- Closes one slot of an alternator's stator and keeps the winding from coming out toward the rotor.
- The slot is 8 wide and 25 deep, in a core 140 long. Toward the rotor, tooth lips narrow it to a mouth 3 wide; the backs of the lips are 1.5 from the core's bore. The rotor turns 0.7 inside that bore.
- At least 23 of the slot's depth must stay free for the lined winding.
- The slot's paper liner is folded in over the winding, and its two edges leave a gap of 1 between them. This gap must be covered. The liner stands 4 out of the core at both ends.
- It is pushed in lengthwise after winding, then varnished in place.
- The winding carries 400 V. The slot mouth lies in the rotor's moving magnetic field.
- 36 slots a machine, 400 machines: 14,400 a year.

A strip that bridges the slot mouth sits in a changing field, so it can be neither iron, which would lead flux past the gap, nor any metal, which would carry eddy currents. G10 glass laminate is neither, and it is stiff enough to push 148 mm down a slot.

The section is a plain rectangle, so the wedge is only cut from strip and needs no tool.

- **Width 7.9:** 0.1 less than the slot, so it slides. It bears on each tooth lip over (7.9 - 3) / 2 = 2.45 mm and covers the gap between the liner's edges.
- **Thickness 1.5:** it spans only the 3 mm mouth, and leaves 23.5 mm of slot for liner and copper.
- **Length 148:** it ends flush with the liner, 4 mm beyond the core at either end, so the winding is still covered where it passes the core's edge.

The part in build123d (millimetres):

```python
"""Slot wedge."""

import math
from build123d import *

ADD = Mode.ADD
CORE_Z = (110, 250)
SLOT = 8
SLOT_SPAN = (71.5, 96.5)
WEDGE = 1.5


def about(size, middle=0):
    return middle - size / 2, middle + size / 2


def rounded_wire(points, radii, closed):
    """Straight runs through the points, with an arc of the given radius at each."""
    points, turns = [Vector(p) for p in points], []
    for k, (p, r) in enumerate(zip(points, radii)):
        if r:
            a, b = (points[k - 1] - p).normalized(), (points[(k + 1) % len(points)] - p).normalized()
            half = math.radians(a.get_angle(b)) / 2
            turns.append((p + a * (r / math.tan(half)), p + (a + b).normalized() * (r / math.sin(half) - r), p + b * (r / math.tan(half))))
        else:
            turns.append((p,))
    edges = []
    for turn, following in zip(turns, turns[1:] + turns[:closed]):
        if len(turn) == 3:
            edges.append(Edge.make_three_point_arc(*turn))
        if (following[0] - turn[-1]).length > 1e-6:
            edges.append(Edge.make_line(turn[-1], following[0]))
    return Wire(edges)


def outline(*points):
    """A face through corners (u, v) or (u, v, radius)."""
    return Face(rounded_wire([p[:2] for p in points], [p[2] if len(p) > 2 else 0 for p in points], True))


def patch(u, v, r=0):
    return outline((u[0], v[0], r), (u[1], v[0], r), (u[1], v[1], r), (u[0], v[1], r))


def prism(axis, span, *faces, mode=ADD):
    """Extrudes a sketch over a span of an axis. The sketch's u and v are y, z for X; x, z for Y; x, y for Z."""
    low, high = sorted(span)
    plane = {"X": Plane.YZ.offset(low), "Y": Plane.XZ.offset(-high), "Z": Plane.XY.offset(low)}[axis]
    with BuildSketch(plane) as sketch:
        add(faces)
    extrude(sketch.sketch, amount=high - low, dir=plane.z_dir, mode=mode)


def block(x, y, z, r=0, mode=ADD):
    prism("Z", z, patch(x, y, r), mode=mode)


def inset(span, by):
    return span[0] + by, span[1] - by


with BuildPart() as wedge:
    block((SLOT_SPAN[0], SLOT_SPAN[0] + WEDGE), about(SLOT - 0.1), inset(CORE_Z, -4))

result = wedge.part
```
